A ball nut has an M20 x 1 nose, 10 mm long, and a 23 mm shoulder. Design the piece that ties it to a carriage and passes 3,400 N either way; 1,000 a year. Take the shoulder as y 0, the nose toward -y, and the 12 mm screw's axis at z 26. The carriage's joint face is at z 24, with M4 threads at (±11, -21.5) and 4 mm dowels, standing out 6 mm, at (±11, -28.5). Above the joint it has a pocket 24.6 mm wide, up to z 38.1 and to y -17.3. Grease comes down through the pocket's roof at y -13.3, sealed by a 3 x 1 O-ring, and must enter the nut's open nose through a restriction. A rail 12 mm wide ends below at z 13, the tunnel is 34 mm wide up to z 30.5 and narrows from there to a 15 mm slot at z 36.8, and a guide block starts at y -39.6. The nut is fitted on the bench and must not unscrew.

The nut must stand square to its thread, so core, M20 thread and shoulder face are cut in one set-up. The piece is milled from 6061-T6.

Two 4 mm dowels can take the whole thrust in shear: 3,400 / 25.1 = 135 MPa. The M4 screws then only clamp. A boss 24 mm wide and 17 mm long rises into the pocket round the thread, with 2 mm of wall at its sides. Its top is bevelled at 45° and so clears the edges of the tunnel's slot by 0.7 mm. The underside at z 14 clears the rail by 1 mm.

Behind the nose the bore stays 19 mm wide up to 14 mm deep. This leaves a 4 mm chamber from which the screw carries grease into the nut. A 0.5 mm jet feeds it, so the nut does not take all the grease when the gun is worked with full strokes. The O-ring's seat is 0.7 mm deep; with the 0.1 mm gap above, the ring is squeezed by 20 %. A radial M3 hole, tilted 20° down to come out below the joint, takes the set screw that locks the nut.

CAD program (build123d, mm):

```python
"""Nut housing. Takes the ball nut on the bench, and is then dowelled and screwed under the carriage. y = 0 is the nut's shoulder."""

import math
from build123d import *

AXIS_Z = 26
FINE_PITCH = 1
M4_CLEAR = 4.5
TAP_LEAD = 3  # pitches at a tap's tip that leave no full thread
DRILL_POINT = 140
HOLE_BREAK = 0.15
DIE_R = 0.4
DOWEL_PLAY = 0.01
NOSE_D = 20
NOSE_L = 10
TABLE_W = 39.5
BODY_W = 32.6
WAIST_Z = 24
HOUSING_L, BOSS_L, BOSS_W, BOSS_R, HOUSING_BORE = 32.5, 17, 24, 4, 13
BOSS_TOP, BOSS_CROWN = AXIS_Z + BOSS_W / 2, 10.6
HOUSING_Z = AXIS_Z - BOSS_W / 2
NOSE_THREAD = NOSE_L - 0.5 + TAP_LEAD * FINE_PITCH  # full thread up to the nose's chamfer
CHAMBER_L = NOSE_THREAD + 1.5 * FINE_PITCH
HOUSING_X, HOUSING_SCREW_Y, HOUSING_DOWEL_Y = 11, -21.5, -28.5
HOUSING_DOWEL_D = 4
NUT_LOCK_Y, NUT_LOCK_ANGLE = -5.5, 20
JET_D = 0.5
JET_Y = -13.3
SEAL_SEAT = (5.1, 0.7)
UP = (Align.CENTER, Align.CENTER, Align.MIN)
DOWN = (Align.CENTER, Align.CENTER, Align.MAX)


def facing_y(y, way=1):
    """A face across the axis that looks along +y or -y. Its own x and y are the product's x and z, mirrored in x when it looks along +y."""
    return Plane(origin=(0, y, 0), x_dir=(-way, 0, 0), z_dir=(0, way, 0))


def symmetric(half):
    """A section from the corners (x, z, radius) of its right half."""
    corners = [*half, *[(-x, z, r) for x, z, r in reversed(half)]]
    with BuildSketch() as section:
        with BuildLine():
            Polyline(*[c[:2] for c in corners], close=True)
        make_face()
        for x, z, r in corners:
            if r:
                fillet(section.vertices().sort_by_distance((x, z, 0))[0], r)
    return section.sketch


def turned(outline):
    """A solid of revolution about z, from its corners (radius, z)."""
    with BuildPart() as solid:
        with BuildSketch(Plane.XZ):
            with BuildLine():
                Polyline(*outline, close=True)
            make_face()
        revolve(axis=Axis.Z)
    return solid.part


def point_of(d):
    return d / 2 / math.tan(math.radians(DRILL_POINT / 2))


def reamed(d, depth):
    """The room of a blind reamed hole with a broken mouth, from z = 0 downward."""
    return turned([(0, 0), (d / 2 + HOLE_BREAK, 0), (d / 2, -HOLE_BREAK), (d / 2, -depth), (0, -depth - point_of(d))])


HOUSING_SCREWS = [(-HOUSING_X, HOUSING_SCREW_Y), (HOUSING_X, HOUSING_SCREW_Y)]
HOUSING_DOWELS = [(-HOUSING_X, HOUSING_DOWEL_Y), (HOUSING_X, HOUSING_DOWEL_Y)]


def housing_section():
    eaves = BOSS_TOP - (BODY_W - BOSS_CROWN) / 2
    return symmetric([(BODY_W / 2, HOUSING_Z, DIE_R), (BODY_W / 2, eaves, DIE_R), (BOSS_CROWN / 2, BOSS_TOP, DIE_R)])


NUT_LOCK_WAY = Vector(1, 0, 0).rotate(Axis.Y, NUT_LOCK_ANGLE)
NUT_LOCK = Plane(origin=(0, NUT_LOCK_Y, AXIS_Z), x_dir=(0, 1, 0), z_dir=NUT_LOCK_WAY)

thread, core, bore = NOSE_D / 2, (NOSE_D - FINE_PITCH) / 2, HOUSING_BORE / 2
with BuildPart() as housing:
    with BuildSketch(facing_y(0)):
        add(housing_section())
    extrude(amount=-HOUSING_L)
    with BuildSketch(Plane.XY.offset(WAIST_Z)):  # the joint face, round the boss
        Rectangle(TABLE_W, 2 * HOUSING_L)
        RectangleRounded(BOSS_W, 2 * BOSS_L, BOSS_R, mode=Mode.SUBTRACT)
    extrude(amount=BOSS_W, mode=Mode.SUBTRACT)
    with Locations(facing_y(0)):
        with Locations((0, AXIS_Z)):  # M20 x 1, and behind it the chamber from which the screw draws grease into the nut
            add(turned([(0, 0), (thread + HOLE_BREAK, 0), (thread, -HOLE_BREAK), (thread, -NOSE_THREAD), (core, -NOSE_THREAD), (core, -CHAMBER_L),
                        (bore, -CHAMBER_L), (bore, -HOUSING_L), (0, -HOUSING_L)]), mode=Mode.SUBTRACT)
    with Locations((0, 0, WAIST_Z)):
        with Locations(*HOUSING_SCREWS):
            Cylinder(M4_CLEAR / 2, WAIST_Z, align=DOWN, mode=Mode.SUBTRACT)
        with Locations(*HOUSING_DOWELS):
            add(reamed(HOUSING_DOWEL_D + DOWEL_PLAY, WAIST_Z), mode=Mode.SUBTRACT)
    with Locations((0, JET_Y, BOSS_TOP)):
        Cylinder(SEAL_SEAT[0] / 2, SEAL_SEAT[1], align=DOWN, mode=Mode.SUBTRACT)
        Cylinder(JET_D / 2, BOSS_W / 2, align=DOWN, mode=Mode.SUBTRACT)
    with Locations(NUT_LOCK):  # M3 for the nut's set screw
        Cylinder(3 / 2, BODY_W, align=UP, mode=Mode.SUBTRACT)

result = housing.part
```
